Needed: an end piece for the left half of a drone's tail, 150 a year. It closes a hollow panel and gives the tail a smooth end.

- Datum: x left of centre, y aft of the nose, z above the ground, in mm.
- The panel ends at x 425, z 421.5. There its leading edge is at y 1669 and its chord 129. The section is symmetric, 9.5% thick, with a trailing edge 1.2 thick.
- The panel rises outward at 11.5°. Its leading edge sweeps aft, from y 1497 at the centre, and its chord shrinks from 286.
- Its skin is 1.4 thick, and it is open inside from 3% to 66% of the chord.
- The tail may be 1,050 wide in all.
- Airloads are about 2 N, but people will knock it: allow 20 N at the outer end. It sits far aft, so every gram counts.

The knock loads the joint most. The outer end lies 47 beyond the panel and about 100 behind the middle of its hollow, so 20 N up or down bends the joint with about 0.9 N m and twists it with about 2 N m. The panel's end face has a section modulus of about 1,000 mm³, so the bending would pull a plain butt joint with about 1 MPa, and the twist adds about as much in shear. Sound epoxy bears that, but a butt joint does not place the tip, and it peels once an edge has opened. So a hollow spigot runs 12 into the panel. It follows the panel's inside with 0.15 for epoxy above and below at the mouth, which widens to about 0.4 at the spigot's inner end, and slides in along the tail's own sweep.

Outside, the section starts as the panel's and shrinks from a chord of 129 to 27 while it curves upward. It ends at x 472, which makes the tail about 945 wide.

Because it hangs far aft, it is hollow, with walls of about 1.1 in the tip and 1.2 in the spigot. The hollow runs out through the spigot, so loose powder can be emptied before bonding. Such a thin curved shell is work for sintered PA12, filled and painted for a smooth surface.

The model, in CadQuery:

```python
"""Left tail tip."""

import math
import cadquery as cq

BOND = 0.15  # bond line
PRINT_WALL = 1
TAIL_SKIN = 1.4  # the tail panels bend across their layers
TAIL_FOIL = (0.095, 0, 0.6)
TAIL_Z = 335
TAIL_DIHEDRAL = 11.5
TAIL_ROOT = (0, TAIL_Z, TAIL_DIHEDRAL, 1497, 286)
TAIL_END = (425, TAIL_Z + 425 * math.tan(math.radians(TAIL_DIHEDRAL)), TAIL_DIHEDRAL, 1669, 129)
TAIL_TIP = [TAIL_END, (444, 427, 20, 1682, 119), (459, 436, 36, 1713, 95), (468, 447, 50, 1760, 58), (472, 455, 56, 1800, 27)]
TAIL_TENON = 12


def spaced(a, b, count, bias=1.0):
    """Values from a to b; a bias over 1 crowds them toward a."""
    return [a + (b - a) * (k / (count - 1)) ** bias for k in range(count)]


def spline(points):
    return cq.Edge.makeSpline(points, parameters=list(range(len(points))))


def ring(a, b):
    """A closed wire: two curves that run side by side."""
    gaps = [(a.endPoint(), b.endPoint()), (b.startPoint(), a.startPoint())]
    joins = [[cq.Edge.makeLine(p, q)] if (p - q).Length > 1e-4 else [] for p, q in gaps]
    return cq.Wire.assembleEdges([a, *joins[0], b, *joins[1]])


def between(a, b, share):
    """The aerofoil station a share of the way from a to b."""
    return tuple(p + (q - p) * share for p, q in zip(a, b))


def tail_at(x):
    return between(TAIL_ROOT, TAIL_END, x / TAIL_END[0])


def foil_flat(foil, chord, u):
    """A NACA four-digit section: u runs from -1 at the trailing edge along the underside, round the nose at 0, to 1."""
    thick, camber, edge = foil
    f = u * u
    half = 5 * thick * (0.2969 * abs(u) - 0.126 * f - 0.3516 * f**2 + 0.2843 * f**3 - 0.1036 * f**4)
    mean = camber * (f * (0.8 - f) / 0.16 if f < 0.4 else (0.2 + 0.8 * f - f * f) / 0.36)
    return cq.Vector(chord * f, chord * mean + math.copysign(chord * half + edge * f, u), 0)


def foil_spot(foil, station, u, inset=0.0):
    x, z, slope, lead, chord = station
    along = (foil_flat(foil, chord, u + 1e-4) - foil_flat(foil, chord, u - 1e-4)).normalized()
    flat = foil_flat(foil, chord, u) + cq.Vector(along.y, -along.x, 0) * inset
    return cq.Vector(x - flat.y * math.sin(math.radians(slope)), lead + flat.x, z + flat.y * math.cos(math.radians(slope)))


def foil_points(foil, station, side, inset=0.0, fore=0.0, aft=1.0):
    """One face of a section, between two shares of its chord; side is 1 above and -1 below."""
    return [foil_spot(foil, station, side * u, inset) for u in spaced(math.sqrt(fore), math.sqrt(aft), 15, 1 if fore else 1.3)]


def foil_wire(foil, station, inset=0.0, fore=0.0, aft=1.0):
    return ring(*[spline(foil_points(foil, station, side, inset, fore, aft)) for side in (1, -1)])


def foil_body(foil, stations, inset=0.0, fore=0.0, aft=1.0):
    return cq.Solid.makeLoft([foil_wire(foil, s, inset, fore, aft) for s in stations])


CELL = (0.03, 0.66)


def along_tail(side=1):
    """Outward along a tail panel, at a third of its chord."""
    root, end = (cq.Vector(side * x, lead + chord / 3, z) for x, z, _, lead, chord in (TAIL_ROOT, TAIL_END))
    return (end - root).normalized()


def tenon(wire, length):
    """A section carried inward along the tail panel."""
    return cq.Solid.extrudeLinear(cq.Face.makeFromWires(wire), along_tail() * -length)


def make_left_tail_tip():
    return (
        cq.Workplane(obj=foil_body(TAIL_FOIL, TAIL_TIP))
        .union(cq.Workplane(obj=tenon(foil_wire(TAIL_FOIL, TAIL_END, TAIL_SKIN + BOND, CELL[0] + 0.004, CELL[1] - 0.004), TAIL_TENON)))
        .cut(cq.Workplane(obj=foil_body(TAIL_FOIL, [tail_at(TAIL_END[0] + 1.5), *TAIL_TIP[1:-1]], PRINT_WALL + 0.1, 0.1, 0.76)))
        .cut(cq.Workplane(obj=tenon(foil_wire(TAIL_FOIL, tail_at(TAIL_END[0] + 3), TAIL_SKIN + PRINT_WALL + 0.3, 0.08, 0.62), TAIL_TENON + 5)))
    )


result = make_left_tail_tip()
```
